With the dirt basket lifted out, a hand can reach the pump intake of a pool robot. A guard on the intake's end must stop a 12 mm test finger and still let 13 m³/h through, on 20,000 robots a year. The intake tube, whose end face is the datum, has a bore 72.4 mm wide and three ears for 3.5 mm screws on a 43 mm radius, at 90°, 180° and 270° round its axis. Inside, the propeller's screw head ends 2.5 mm behind the datum. The basket slides past, and its own recess, 100 mm wide and centred on the axis, straddles the guard. The guard is taken off with a screwdriver to free a jammed propeller, and it stands in chlorinated water.

Between twelve ribs alone the slots would widen to about 17 mm at the rim, open to a finger, so the area is divided both ways: two rings between hub and rim, and twelve radial ribs. The gaps between rings are at most 8.5 mm, well under the finger's 12 mm.

Ribs and rings are 1.8 mm thick and 7 mm deep, which makes them stiff edgewise while they block little. About 2,850 of the bore's 4,117 mm² stays open, so 3.61 l/s pass at 1.3 m/s. PP-GF30 gives the thin ribs their stiffness, and one moulding makes the whole grid with draft toward one side.

The outer ring continues the tube's 72.4 mm bore, so no step stands in the flow. Three ears, 2.5 mm thick, take the screws. They reach 46.8 mm from the axis, 3.2 mm clear of the recess's sides.

The model, in build123d:

```python
"""Intake guard."""

import math
from functools import cache
from build123d import *

WALL = 2.5
DRAFT = 0.7
DUCT_R = 36
DUCT_WALL = 2.3
GUARD_RIBS, GUARD_RINGS, GUARD_SCREW, GUARD_EARS = 12, (17, 26.5), 43, (90, 180, 270)  # no opening is wider than 8.5
UP = (0, 0, 1)


def tan(angle):
    return math.tan(math.radians(angle))


def polar(r, angle):
    return r * math.cos(math.radians(angle)), r * math.sin(math.radians(angle))


def peg(at, way, r, length, draft=0.0):
    """A round feature from a point along a way; its radius falls by the draft."""
    plane = Plane(origin=at, z_dir=way)
    return Solid.make_cone(r, r - length * tan(draft), length, plane) if draft else Solid.make_cylinder(r, length, plane)


def both(half):
    """A closed outline from its half at +y."""
    return [*half, *[(p[0], -p[1], *p[2:]) for p in half[::-1] if p[1]]]


def outline(points, r=0.0, grow=0.0, z=0.0):
    """A polygon moved outward by grow, with corners of radius r; a point may carry a radius of its own."""
    spots = [Vector(p[0], p[1], z) for p in points]
    hand = math.copysign(1, sum(a.X * b.Y - a.Y * b.X for a, b in zip(spots, spots[1:] + spots[:1])))
    corners = []
    for k, p in enumerate(spots):
        a, b = (p - spots[k - 1]).normalized(), (spots[(k + 1) % len(spots)] - p).normalized()
        p += Vector(a.Y + b.Y, -a.X - b.X) * (hand * grow / (1 + a.dot(b)))
        radius = points[k][2] if len(points[k]) > 2 else r
        if radius:
            radius = max(radius + grow * math.copysign(1, hand * a.cross(b).Z), 0.5)
        half = math.acos(a.dot(b)) / 2
        run = radius * math.tan(half)
        corners.append((p - a * run, p + (b - a).normalized() * radius * (1 / math.cos(half) - 1), p + b * run))
    edges = []
    for k, (start, middle, end) in enumerate(corners):
        if (end - start).length > 1e-6:
            edges.append(Edge.make_three_point_arc(start, middle, end))
        edges.append(Edge.make_line(end, corners[(k + 1) % len(corners)][0]))
    return Wire(edges)


def prism(points, z0, z1, draft=0.0, r=0.0, grow=0.0, on=Plane.XY):
    """An outline at z0 drawn to z1, leaning in by the draft."""
    foot = outline(points, r, grow, z0)
    if draft:
        return on.location * Solid.make_loft([foot, outline(points, r, grow - abs(z1 - z0) * tan(draft), z1)], ruled=True)
    return on.location * Solid.extrude(Face(foot), (0, 0, z1 - z0))


def rib(a, b, t, z0, z1, draft=DRAFT):
    """A wall from a to b, t thick at z0."""
    side = Vector(a[1] - b[1], b[0] - a[0]).normalized() * (t / 2)
    return prism([(p[0] + s * side.X, p[1] + s * side.Y) for p, s in ((a, 1), (a, -1), (b, -1), (b, 1))], z0, z1, draft)


def turned(points):
    """A profile of (radius, z) turned about z."""
    return Solid.revolve(Plane.XZ.location * Face(outline(points)), 360, Axis.Z)


def guard_ear(turn, z0, z1):
    return Rot(0, 0, turn) * prism(both([(DUCT_R + 1, 4), (GUARD_SCREW + 3.8, 3.8, 3.6)]), z0, z1)


@cache
def make_guard():
    ring = lambda r, t, high: turned([(r, 0), (r + t, 0), (r + t - 0.1, high), (r + 0.1, high)])
    with BuildPart() as guard:
        add([ring(DUCT_R + 0.2, DUCT_WALL + 0.2, 7), *[ring(r, 1.8, 7) for r in GUARD_RINGS], turned([(7, 0), (8.8, 0), (8.7, 7), (0, 7), (0, 5), (6.9, 5)])])
        add([rib(polar(8, 360 * k / GUARD_RIBS), polar(DUCT_R + 1.2, 360 * k / GUARD_RIBS), 1.8, 0, 7) for k in range(GUARD_RIBS)])
        add([guard_ear(turn, 0, WALL) for turn in GUARD_EARS])
        add([peg((*polar(GUARD_SCREW, turn), 0), UP, 1.9, WALL) for turn in GUARD_EARS], mode=Mode.SUBTRACT)
    return guard.part


result = make_guard()
```
